This is the floor of a small camera drone; the rest is built up on it, with screws from below. 600 a year.

Positions are from the craft's centre, x right and y to the nose, in mm. All screws are M3 with 5.7 mm heads, 1.65 high.
- Four arms lie on top, with screws at (±13, ±5.8) and (±23, ±23). In a hard landing each arm presses down with 90 N at its inner screw and pulls up with 110 N at its outer one. The arms are 5 mm thick, and the same screws clamp a 2 mm upper plate over them.
- Posts stand at (±12.5, ±28.5), on the upper plate, and at (±12.5, -84.5), on this one.
- A camera cage stands at (±14.5, 62) and (±12.5, 83).
- A video transmitter sits on a 30.5 square centred at y = -54. Smaller ones use M2 on 25.5 or 20 squares.
- A capacitor 12.5 across is tied down at x = 6.6, from y = 37 to 57.
- The ground is 5 mm below the arms, and the screw heads must clear it.
- It must not conduct or screen antennas. Carbon fibre isn't available.

A flat sheet does the whole job, so I rout it from phenolic laminate, which neither conducts nor screens the antennas. At 2.5 mm thick, with 1.65 mm heads below, it leaves 0.85 mm to the ground.

The 110 N at an outer arm screw spreads over about 18 mm² under the head, or 6 MPa. Rounded lobes surround these screws, and between them the plate draws in to a 43 mm waist. There the landing also bends it: 2 × 110 N × 17.2 mm is 3780 N mm across the inner screws, where 37.2 mm of width is left. Alone, the plate would see 98 MPa, about where cloth-based phenolic breaks. Clamped with the upper plate, 7.25 mm away from middle to middle, it takes a pull of 520 N instead, or 6 MPa, so the arm screws must stay tight.

The body is only 32 mm wide. The transmitter's holes lie 15.25 mm out and would break through that edge, so small ears widen the plate to 18.5 mm a side there and leave 1.7 mm of wall. The rear cage feet get ears for the same reason. M3 holes are 3.1 mm. The 25.5 and 20 mm patterns have 2.2 mm holes, because 2 mm would leave M2 screws no play, and a set of four couldn't be relied on to go in. Between the 25.5 mm pattern's holes and the M3 holes beside them, 0.9 mm of wall is left.

A 7 mm hole at y = 43 takes the capacitor's tie, which loops round the plate's edge. Windows between the transmitter's holes and two slots in the nose take out mass.

CAD program (CadQuery, mm):

```python
"""Bottom plate."""

import math

import cadquery as cq

QUADRANTS = [(1, -1), (1, 1), (-1, 1), (-1, -1)]  # rear right, front right, front left, rear left
BOTTOM_T = 2.5
M3_HOLE = 3.1
M2_HOLE = 2.2  # with play for a set of four
SPARE_HOLE = 2.5
STACK, STACK_MEDIUM, STACK_SMALL = 30.5, 25.5, 20  # standard board patterns
BAY_Y = -54  # middle of the transmitter bay
ROOT_SCREW, LOBE_SCREW, POST, TAIL_POST = (13, 5.8), (23, 23), (12.5, 28.5), (12.5, -84.5)
REAR_FOOT, FRONT_FOOT = (14.5, 62), (12.5, 83)
KEY_HOLE = (5, 7.6)
NOSE_HOLE = (14.5, 52.5)
NOSE_M2 = (5, 36)
TIE_HOLE_Y, TIE_HOLE_D = 43, 7
NOSE_SLOT, NOSE_SLOT_L, NOSE_SLOT_W = (5.3, 63), 14, 5.2
BODY_HALF = 16
WAIST = [(21.7, 11.5, 9), (33, 22.8, 7), (24.6, 32.6, 7)]  # from the waist round the lobe of one arm
BOTTOM_HALF = [(6.5, -88.8, 3), (7.8, -94, 3), (BODY_HALF, -94, 3.5), (BODY_HALF, -74, 3), (18.5, -71.5, 3), (18.5, -67, 3), (BODY_HALF, -64.5, 3),
               (BODY_HALF, -43.5, 3), (18.5, -41, 3), (18.5, -36.5, 3), (BODY_HALF, -34, 3), (BODY_HALF, -28.3, 2.5),
               *[(x, -y, r) for x, y, r in WAIST[::-1]], *WAIST,
               (BODY_HALF, 28.3, 2.5), (BODY_HALF, 48, 3), (17.7, 50.5, 3), (17.7, 64, 3), (BODY_HALF, 66.5, 3), (BODY_HALF, 88.6, 3)]
BAY_END_WINDOW = [(0, 8.2, 3), (6.2, 14.2, 3), (6.2, 19.8, 3), (-6.2, 19.8, 3), (-6.2, 14.2, 3)]  # about the middle of the bay
BAY_SIDE_WINDOW = [(2.2, 0, 2.2), (10, -8, 2.2), (10, 8, 2.2)]


def outline(corners):
    """The closed wire through corners (x, y, radius)."""
    points = [cq.Vector(x, y) for x, y, _ in corners]
    arcs = []
    for i, (_, _, r) in enumerate(corners):
        corner = points[i]
        back = (points[i - 1] - corner).normalized()
        ahead = (points[(i + 1) % len(points)] - corner).normalized()
        half_angle = back.getAngle(ahead) / 2
        reach = r / math.tan(half_angle)
        middle = corner + (back + ahead).normalized() * (r / math.sin(half_angle) - r)
        arcs.append((corner + back * reach, middle, corner + ahead * reach))

    wire = cq.Workplane("XY").moveTo(arcs[-1][2].x, arcs[-1][2].y)
    for start, middle, end in arcs:
        wire = wire.lineTo(start.x, start.y).threePointArc((middle.x, middle.y), (end.x, end.y))
    return wire.close()


def left_and_right(half):
    return half + [(-x, y, r) for x, y, r in half[::-1]]


def pair(x, y):
    return [(x, y), (-x, y)]


def four(x, y):
    return [(sx * x, sy * y) for sx, sy in QUADRANTS]


def pattern(size, y=0):
    return [(px, y + py) for px, py in four(size / 2, size / 2)]


plate = outline(left_and_right(BOTTOM_HALF)).extrude(BOTTOM_T)

for corners in (BAY_END_WINDOW, BAY_SIDE_WINDOW):
    window = outline(corners).extrude(BOTTOM_T)
    for turn in (0, 180):
        plate = plate.cut(window.rotate((0, 0, 0), (0, 0, 1), turn).translate((0, BAY_Y, 0)))

result = (
    plate.faces(">Z").workplane(origin=(0, 0, 0))
    .pushPoints(pair(*NOSE_SLOT)).slot2D(NOSE_SLOT_L, NOSE_SLOT_W, 90).cutThruAll()
    .pushPoints(four(*ROOT_SCREW) + four(*LOBE_SCREW) + four(*POST) + pattern(STACK, BAY_Y) + pair(*TAIL_POST) + pair(*REAR_FOOT) + pair(*FRONT_FOOT))
    .hole(M3_HOLE)
    .pushPoints(pattern(STACK) + pair(*NOSE_HOLE) + pair(*KEY_HOLE))
    .hole(SPARE_HOLE)
    .pushPoints(pattern(STACK_MEDIUM, BAY_Y) + pattern(STACK_SMALL, BAY_Y) + pair(*NOSE_M2))
    .hole(M2_HOLE)
    .pushPoints([(0, TIE_HOLE_Y)])
    .hole(TIE_HOLE_D)
)
```
